In a walking toy's leg linkage, one link swings on the chassis, guides the coupler from the crank and carries the short leg. 40,000 are needed a year.

Three parallel axes, from the coupler's joint at (0, 0):

- (0, 0): the pin must turn with this link. Its end here is a cross, 4.75 mm over the arms, which are 1.8 mm wide.
- (24, 0) mm: the short leg's pivot.
- (24, 8) mm: the pivot on the chassis, about which the link swings by 42° every turn of the crank.

The two pivots have smooth 4.8 mm pins. Their 6 x 1.7 mm collars are centred 4 mm from the link's middle plane, and 5.3 mm lips open 7.1 mm beyond. Neighbours move past 4.1 mm from the middle plane on both sides. A leg held in mid-step puts up to 20 N on the coupler's joint. Children push the cross in by hand, with 25 N at most.

The three axes form a right angle on an 8 mm grid, so the link is an L: four holes in a row and a fifth beside the last. The two holes between the joints are spare.

Even with all 20 N square to the long arm, the short leg's hole sees 20 x 24 = 480 N mm. The section there has about 45 mm³ (7.4 mm wide, 7.8 mm thick, 4.9 mm hole), so the ABS bears 11 MPa at most.

The coupler's joint is a cross hole. Its flanks guide the pin with 0.04 mm of play over 4 mm and carry the torque. Four crush ribs, only 0.6 mm long, grip the arms' ends by 0.09 mm across. Short ribs hold the pin and keep the push low enough for a child.

The pivots have recesses 0.8 mm deep in both faces. One takes half the collar, whose other half stands 0.95 mm out, into a like recess in the part pinned there. The other takes the lips, so they don't stand out toward the moving neighbours. The part is injection moulded with 1° of draft on its outer walls, from its middle plane. The round holes and the cross hole's 4 mm land are straight, for their fits; cores from both faces meet in the middle, so each draws over 3.1 mm of straight hole at most.

The part in CadQuery (millimetres):

```python
"""Rocker."""

from math import radians, tan
import cadquery as cq

PITCH = 8
BEAM_W, BEAM_T = 7.4, 7.8
HOLE_D, RECESS_D, RECESS_DEPTH, RECESS_DRAFT = 4.9, 6.2, 0.8, 2
BEAM_DRAFT = 1
EDGE_BLEND = 0.3
CROSS_D = 4.75
CROSS_ARM = 1.8
CROSS_LAND = 4
CROSS_PLAY, CROSS_RIB_W, CROSS_RIB_L, CROSS_GRIP = 0.04, 0.4, 0.6, 0.09  # a cross hole's play, and the crush ribs that grip in it


def cross_ribs():
    """A crush rib at the end of each arm grips the cross; it is short, so that a child's fingers can slide the piece on and off."""
    return (
        cq.Workplane("XY")
        .polarArray((CROSS_D - CROSS_GRIP) / 2, 0, 360, 4)
        .box(CROSS_ARM, CROSS_RIB_W, CROSS_RIB_L, centered=(False, True, True))
    )


def drafted_cross_hole():
    """A beam's cross hole: it guides over a land, grips in the middle of that, and opens toward both faces."""
    length, width = CROSS_D + CROSS_PLAY, CROSS_ARM + CROSS_PLAY
    depth = (PITCH - CROSS_LAND) / 2
    flare = 2 * depth * tan(radians(BEAM_DRAFT))
    hole = (
        cq.Workplane("XY")
        .rect(length, width)
        .extrude(CROSS_LAND / 2, both=True)
        .union(cq.Workplane("XY").rect(width, length).extrude(CROSS_LAND / 2, both=True))
    )
    mouth = (
        cq.Workplane("XY", origin=(0, 0, -PITCH / 2))
        .rect(length + flare, width + flare)
        .extrude(depth, taper=BEAM_DRAFT)
        .union(
            cq.Workplane("XY", origin=(0, 0, -PITCH / 2))
            .rect(width + flare, length + flare)
            .extrude(depth, taper=BEAM_DRAFT)
        )
    )
    return hole.union(mouth).union(mouth.mirror("XY")).cut(cross_ribs())


def pin_hole():
    """A pin hole through one beam's thickness, with the recesses for collar and lip."""
    flare = RECESS_DEPTH * tan(radians(RECESS_DRAFT))
    floor, top = BEAM_T / 2 - RECESS_DEPTH, BEAM_T / 2 + RECESS_DEPTH
    return (
        cq.Workplane("XZ")
        .polyline([
            (0, -top),
            (RECESS_D / 2, -top),
            (RECESS_D / 2 - 2 * flare, -floor),
            (HOLE_D / 2, -floor),
            (HOLE_D / 2, floor),
            (RECESS_D / 2 - 2 * flare, floor),
            (RECESS_D / 2, top),
            (0, top),
        ])
        .close()
        .revolve(360, (0, 0), (0, 1))
    )


def rocker(long_arm, short_arm):
    """A beam with a long arm along X and a short one along Y (in pitches), its holes along Z; its faces are plain."""
    r = BEAM_W / 2
    x, y = long_arm * PITCH, short_arm * PITCH
    part = (
        cq.Workplane("XY")
        .moveTo(0, -r)
        .lineTo(x, -r)
        .tangentArcPoint((r, r))
        .lineTo(x + r, y)
        .tangentArcPoint((-2 * r, 0))
        .lineTo(x - r, r)
        .lineTo(0, r)
        .tangentArcPoint((0, -2 * r))
        .close()
        .extrude(BEAM_T / 2, taper=BEAM_DRAFT)
        .faces(">Z")
        .edges()
        .fillet(EDGE_BLEND)
        .mirror("XY", union=True)
    )
    spots = [(PITCH * (k + 1), 0, 0) for k in range(long_arm)]
    spots += [(x, PITCH * (k + 1), 0) for k in range(short_arm)]
    round_cutter = pin_hole()
    for spot in spots:
        part = part.cut(round_cutter.translate(spot))
    return part.cut(drafted_cross_hole())


result = rocker(3, 1)
```
